Design the former for a transformer's 24 V winding: 95 turns, 1.217 mm over enamel. It also separates that winding from the mains coil inside it.

Datum: centre of the core window's floor, z up, front at −y. The core's centre leg is 28.6 × 33.5 mm, and its outer legs start at x ±28.6.

The mains coil drops in from above. It reaches x ±20.9 and y ±25.2, its underside is at z 1.4, and it hangs from a flange at z 41.2. In front its lip passes at z 51.4, from y −29.8 to −34.3, with a key 8.6 mm wide down to z 49.2.

Four terminals sit at y −39.2, pitch 15.4, plate undersides z 50.7. Plates are 6.4 mm wide, with 4.5 mm collars, legs clinched 2.5 mm lower behind, and solder tails 3.9 mm wide in front, down to z 43.7. Each takes 1 N·m, 150 N down and 50 N tugs.

3,750 V, 105 °C. Varnish must get in and drain. 50,000 yearly.

A deep cup with flanges does both jobs, so mains and 24 V are parted by solid plastic. I mould it in PA6-GF30 V0.

The tube's outside is at x ±22.4. Its wall is 1.3 mm at the floor and drafts to about 0.95 mm at the rim, which gives the coil inside at least 0.2 mm of play. That leaves 6.2 mm to the core's legs. The winding space is 38.4 mm high and takes 31 turns a layer, so 95 turns need four layers, 4.87 mm deep.

Inside, the root radius at the floor is only 0.2 mm, which gives the full 0.2 mm of play there too. With the 0.65 mm that I use round the winding space, the mains coil's square lower edge would clear it by only 0.02 mm at the sides.

At front and rear the tube bows out to y ±31. This opens ducts about 4 mm wide beside the mains coil, where varnish runs down and leaves through two 12 × 2.4 mm drains in the floor.

The terminals sit in a hollow front block with a 3 mm deck, held by shallow seats and closed holes. A rib and two 1.5 mm webs support the deck under the screwdriver. A recess 9 mm wide takes the key. It runs to y −34.5 and breaks 0.1 mm into the leg holes of the two middle terminals, at their inner rear corners, so above z 49 those two aren't closed. The key passes only 0.2 mm from the legs, which leaves no room for a wall. The legs can't slip out sideways, since they are 1 mm thick and the opening is 0.8 mm long, and the lowest 0.8 mm of the deck still closes round them. Closing these holes to the top would take a shorter key, which is the lead engineer's choice: with the key ending at y −32.7 and the recess at y −32.9, a 0.8 mm wall would stand. Two slides form the winding space and the hollows.

CAD program (CadQuery, mm):

```python
"""Outer bobbin."""

import math
import cadquery as cq

TONGUE = 28.6
STACK = 33.5
LEG = TONGUE / 2
WINDOW_H = 3 * LEG
BOBBIN_H = WINDOW_H - 0.3
DRAFT = 0.5
SLOPE = math.tan(math.radians(DRAFT))
WALL, ROOT_R, PLAY = 1.3, 0.65, 0.2
BORE_W, BORE_D, BORE_R, BORE_LEAD = TONGUE + 2 * PLAY, STACK + 2 * PLAY, 0.4, 0.4  # EI bobbin bore, 0.3 to 1 over tongue and stack
FLANGE_W, FLANGE_D, FLANGE_R, FLANGE_T = 56.6, 80, 13, 1.4
PRIMARY_TOP, SECONDARY_TOP = BOBBIN_H - FLANGE_T, BOBBIN_H - 2 * FLANGE_T
WELL_Z = FLANGE_T - PLAY
WELL_R = 0.2  # small, to clear the mains coil's square lower edge
DRAIN_L, DRAIN_W, DRAIN_Y = 12, 2.4, 27.2
PRIMARY_BUILD = 2.4
TAPE_T = 0.15  # three turns of film
END_BOW = 1.3  # the layers build up more at the coil's ends, where turns cross and each primary's finish comes back up
OUTER_PRIMARY_AT = PRIMARY_BUILD + TAPE_T
BARRIER_AT = OUTER_PRIMARY_AT + PRIMARY_BUILD
INNER_SIDE = BORE_W / 2 + WALL
OUTER_SIDE = INNER_SIDE + BARRIER_AT + TAPE_T + PLAY + WALL
OUTER_SHOULDER, OUTER_CROWN, OUTER_R = 27.5, 31, 10
BLOCK_W = 65
BLOCK_R = 2.5
FRONT_EDGE = 45
FRONT_DECK = 51.2
DECK_T = 3
SEAM_Y = 30
SLOT_WALL = 1.8
KEY_FRONT = 34.3
KEY_W = 8.6
KEY_Z = 49.2
GROOVE_W = 6.2
GROOVE_Z, GROOVE_R = 50.2, 1.5
HOLLOW_X, RIB_W, FLOOR_T, SILL_Z = 30, 3.6, 2.1, 41
WEB_X, WEB_INSET, WEB_T = 17.5, 6, 1.5
NOTCH_W, NOTCH_MOUTH, NOTCH_ROOT, NOTCH_D = 5.4, 5.6, 4.1, 3.3
PITCH, SCREW_INSET, SEAT_DEPTH = 15.4, 5.8, 0.5
POLE_XS = [(k - 1.5) * PITCH for k in range(4)]
STRIP_T, BEND_R, BEND_Y = 1, 0.8, 3.5
PLATE_W = 6.4
THREAD_D = 3.5
LEAD_SLOT, LEAD_Z = 2.4, 45
FRONT_SLOTS = [(-25.2, LEAD_SLOT), (-11.2, LEAD_SLOT), (4.2, 4.4)]  # in the flange: x, width


def mirrored(half):
    """A whole outline from its right half."""
    return half + [(-x, y) for x, y in reversed(half)]


def tube_outline(build=0):
    """The plan of the winding tube, grown by this much in the core's window."""
    side, shoulder, crown = OUTER_SIDE + build, OUTER_SHOULDER + build, OUTER_CROWN + END_BOW * build
    x = side - SLOPE * shoulder
    outline = (
        cq.Workplane()
        .moveTo(side, 0)
        .lineTo(x, shoulder)
        .threePointArc((0, crown), (-x, shoulder))
        .lineTo(-side, 0)
        .lineTo(-x, -shoulder)
        .threePointArc((0, -crown), (x, -shoulder))
        .close()
        .val()
    )
    plan = cq.Face.makeFromWires(outline)
    corners = [v for v in plan.Vertices() if abs(v.Y) > WALL]
    return plan.fillet2D(OUTER_R + build, corners).outerWire()


def drafted_space(low, high):
    """The room between two flanges, which opens from the middle toward front and rear."""
    fall = SLOPE * FLANGE_D
    return (
        cq.Workplane("YZ")
        .polyline([
            (0, low), (FLANGE_D, low - fall), (FLANGE_D, high + fall),
            (0, high), (-FLANGE_D, high + fall), (-FLANGE_D, low - fall),
        ])
        .close()
        .extrude(BLOCK_W, both=True)
    )


def is_root(edge):
    """Whether an edge of the room's front half runs round the tube."""
    c = edge.Center()
    return -FLANGE_D / 2 < c.y < -WALL and abs(c.x) < OUTER_SIDE


def winding_room():
    """The room round the tube, which meets its flanges in a radius."""
    tube = cq.Workplane().add(tube_outline()).toPending().extrude(BOBBIN_H)
    rear = cq.Workplane().box(3 * BLOCK_W, 2 * FLANGE_D, 3 * BOBBIN_H, centered=(True, False, True))
    return (
        drafted_space(FLANGE_T, SECONDARY_TOP)
        .cut(tube)
        .cut(rear)
        .edges("not |Z")
        .filter(is_root)
        .fillet(ROOT_R)
        .mirror("XZ", union=True)
    )


def hollows(inner, outer, back, edge, floor, roof):
    """A left and a right room in a block, open toward -y and rounded in their corners."""
    width, height, depth = outer - inner, roof - floor, edge - back
    # Two webs carry the screwdriver's push from the deck down to the coil; their noses are round for the leads that pass them
    web = (
        cq.Workplane(origin=(WEB_X, WEB_INSET - edge, 0))
        .polyline(mirrored([(WEB_T / 2, 0), (WEB_T / 2 + SLOPE * edge, edge)]))
        .close()
        .extrude(roof)
        .edges("|Z and <Y")
        .fillet(ROOT_R)
    )
    return (
        cq.Workplane("XZ", origin=((inner + outer) / 2, -edge, (floor + roof) / 2))
        .rect(width, height)
        .workplane(offset=-depth)
        .rect(width - 2 * SLOPE * depth, height - 2 * SLOPE * depth)
        .loft(ruled=True)
        .cut(web)
        .edges()
        .filter(lambda e: e.Center().y > PLAY - edge)
        .fillet(ROOT_R)
        .mirror("YZ", union=True)
    )


def terminal_block(back, edge, low, deck):
    """A hollow block with four seats in its deck and lead slots in its floor."""
    body = (
        cq.Workplane(origin=(0, -(back + edge) / 2, low))
        .sketch()
        .rect(BLOCK_W, edge - back)
        .vertices("<Y")
        .fillet(BLOCK_R)
        .finalize()
        .extrude(deck - low, taper=DRAFT)
    )
    groove = (
        cq.Workplane("XZ", origin=(0, 0, GROOVE_Z + GROOVE_W))
        .rect(GROOVE_W, 2 * GROOVE_W)
        .extrude(edge)
        .edges("|Y")
        .fillet(GROOVE_R)
    )
    rooms = hollows(RIB_W / 2, HOLLOW_X, back + SLOT_WALL, edge, low + FLOOR_T, deck - DECK_T)
    block = body.cut(groove).cut(rooms)
    inward = (True, False)
    for x in POLE_XS:
        mouth = cq.Workplane(origin=(x, -edge, deck))
        # Seats
        block = block.cut(
            mouth.rect(PLATE_W + PLAY, SCREW_INSET + BEND_Y, centered=inward).extrude(-SEAT_DEPTH)
        )
        # Notches for the tails and their wires
        block = block.cut(
            mouth.polyline([
                (NOTCH_W / 2, 0), (NOTCH_W / 2, SCREW_INSET - BEND_Y), (-NOTCH_W / 2, SCREW_INSET - BEND_Y),
                (-NOTCH_W / 2, NOTCH_D), (-NOTCH_ROOT, NOTCH_D), (-NOTCH_MOUTH, 0),
            ])
            .close()
            .extrude(LEAD_Z - deck)
        )
        # Closed holes for each terminal's collar and leg take the wire's pull and the screwdriver's torque
        block = block.cut(
            mouth.moveTo(0, SCREW_INSET).circle((THREAD_D + STRIP_T + PLAY) / 2).extrude(LEAD_Z - deck)
        )
        block = block.cut(
            mouth.moveTo(0, SCREW_INSET + BEND_Y)
            .rect(PLATE_W + PLAY, BEND_R + STRIP_T + PLAY, centered=inward)
            .extrude(LEAD_Z - deck)
        )
    # Lead slots, in to the tube
    depth = edge - back - SLOT_WALL
    for x, width in FRONT_SLOTS:
        block = block.cut(
            cq.Workplane(origin=(x, -edge, low))
            .polyline(mirrored([(width / 2, 0), (width / 2 - SLOPE * depth, depth)]))
            .close()
            .extrude(LEAD_Z - low)
        )
    return block


block = terminal_block(SEAM_Y, FRONT_EDGE, SECONDARY_TOP, FRONT_DECK)
bobbin = (
    cq.Workplane()
    .rect(FLANGE_W, FLANGE_D)
    .extrude(BOBBIN_H)
    .edges("|Z")
    .fillet(FLANGE_R)
    .intersect(drafted_space(-FLANGE_T, PRIMARY_TOP))
)
# In front the block's floor is the upper flange
bobbin = bobbin.cut(
    cq.Workplane(origin=(0, -SEAM_Y - PLAY - FRONT_EDGE / 2, SECONDARY_TOP))
    .rect(BLOCK_W, FRONT_EDGE)
    .extrude(BOBBIN_H)
)
bobbin = bobbin.union(block).cut(winding_room())
# Recess for the mains coil's key; it just opens the two middle leg holes
bobbin = bobbin.cut(
    cq.Workplane(origin=(0, 0, KEY_Z - PLAY))
    .rect(KEY_W + 2 * PLAY, 2 * (KEY_FRONT + PLAY))
    .extrude(DECK_T)
)
# A bevel under the block leads the wire in
bobbin = bobbin.cut(
    cq.Workplane("YZ")
    .polyline([(-FRONT_EDGE, SECONDARY_TOP), (-FLANGE_D / 2, SECONDARY_TOP), (-FRONT_EDGE, SILL_Z)])
    .close()
    .extrude(BLOCK_W, both=True)
)
# Well for the wound inner bobbin
well_floor = tube_outline(-WALL).moved(cq.Location((0, 0, WELL_Z)))
well_mouth = well_floor.offset2D(SLOPE * PRIMARY_TOP, "intersection")[0].moved(cq.Location((0, 0, PRIMARY_TOP)))
well = cq.Workplane(obj=cq.Solid.makeLoft([well_floor, well_mouth], True))
bobbin = (
    bobbin.cut(well)
    .faces("|Z")
    .faces(cq.selectors.NearestToPointSelector((0, 0, WELL_Z)))
    .edges()
    .fillet(WELL_R)
)
# Its floor has the tongue's bore, with a lead-in, and two drains for the varnish
bore = cq.Workplane().rect(BORE_W, BORE_D).extrude(FLANGE_T).edges("|Z").fillet(BORE_R)
drains = (
    cq.Workplane()
    .pushPoints([(0, -DRAIN_Y), (0, DRAIN_Y)])
    .slot2D(DRAIN_L, DRAIN_W)
    .extrude(FLANGE_T)
)
bobbin = (
    bobbin.cut(bore)
    .cut(drains)
    .edges(cq.selectors.BoxSelector(
        (-BORE_W / 2 - PLAY, -BORE_D / 2 - PLAY, -PLAY),
        (BORE_W / 2 + PLAY, BORE_D / 2 + PLAY, PLAY),
    ))
    .chamfer(BORE_LEAD)
)

result = bobbin
```
